- This part closes the lower end of a filter sleeve in a compressed air filter and shields the water collected below from the swirling air.
- Heights are from the sleeve's lower end face.
- Filter sleeve: 20 mm outside, 15 mm bore, 18 mm long. It must be centred and clamped, with no way for dirty air round its end.
- Filter holder: an acetal stem through the sleeve, with an M12 × 1 male thread that ends 4 mm below the datum.
- Bowl: 24.4 mm bore at this level. Water runs down its wall and must get past.
- The user takes the part off with bare fingers to change the sleeve, once the bowl is removed.
- Oily, wet air up to 16 bar, the same pressure above and below; 0 to 50 °C.
- 50,000 a year.

Clamping, sealing, shielding and finger grip are combined in one polyamide moulding. Polyamide withstands the oil and runs more easily on an acetal thread than a second acetal part would.

A flat face covers the sleeve's whole end, and a 14.8 mm spigot enters its 15 mm bore to centre it. The threaded socket is closed at the bottom, since air could otherwise climb the thread into the clean side. Its floor lies 1 mm below the stem's end, so the sleeve is clamped before the thread can bottom.

The skirt slopes out to 22.2 mm. That leaves 1.1 mm to the bowl all round, enough for water to run down while most of the swirl stays above.

Four fins, 1.2 mm thick, stand out from the socket and reach 1.9 mm below the skirt, where fingers can turn them. The floor and the wall round the thread are about 1.5 mm thick, so the part cools evenly.

The part in CadQuery (millimetres):

```python
"""Baffle."""

import cadquery as cq

PORT_Z = 125
BAFFLE_THREAD = (12, 1)
ROOF = -11
SEAT_L = 13
HOLDER_FLANGE = 2
CUP_END = -24
ELEMENT_BORE = 15
ELEMENT_L = 18

ROOF_Z = PORT_Z + ROOF
HOLDER_Z = ROOF_Z - SEAT_L
ELEMENT_Z = HOLDER_Z - HOLDER_FLANGE - ELEMENT_L

# Clamps the element and keeps the sump calm
thread, spigot, floor = BAFFLE_THREAD[0] / 2, ELEMENT_BORE / 2 - 0.1, HOLDER_Z + CUP_END - ELEMENT_Z - 1
baffle = (
    cq.Workplane("XZ")
    .polyline([(0, floor), (thread, floor), (thread, 2), (spigot - 0.2, 2), (spigot, 0), (10.1, 0), (11.1, -2.7), (11.1, -3.5), (9.9, -3.5), (9.3, -1.5),
               (7.7, -1.5), (7.6, floor - 1.5), (0, floor - 1.5)])
    .close()
    .revolve(360, (0, 0), (0, 1))
    .faces("<Z")
    .edges()
    .fillet(1)
)

# Fins for the fingers
fins = (
    cq.Workplane("XY", origin=(0, 0, -1.4))
    .polarArray(8.7, 0, 360, 4)
    .rect(3, 1.2)
    .extrude(-4, taper=1)
)

result = baffle.union(fins)
```
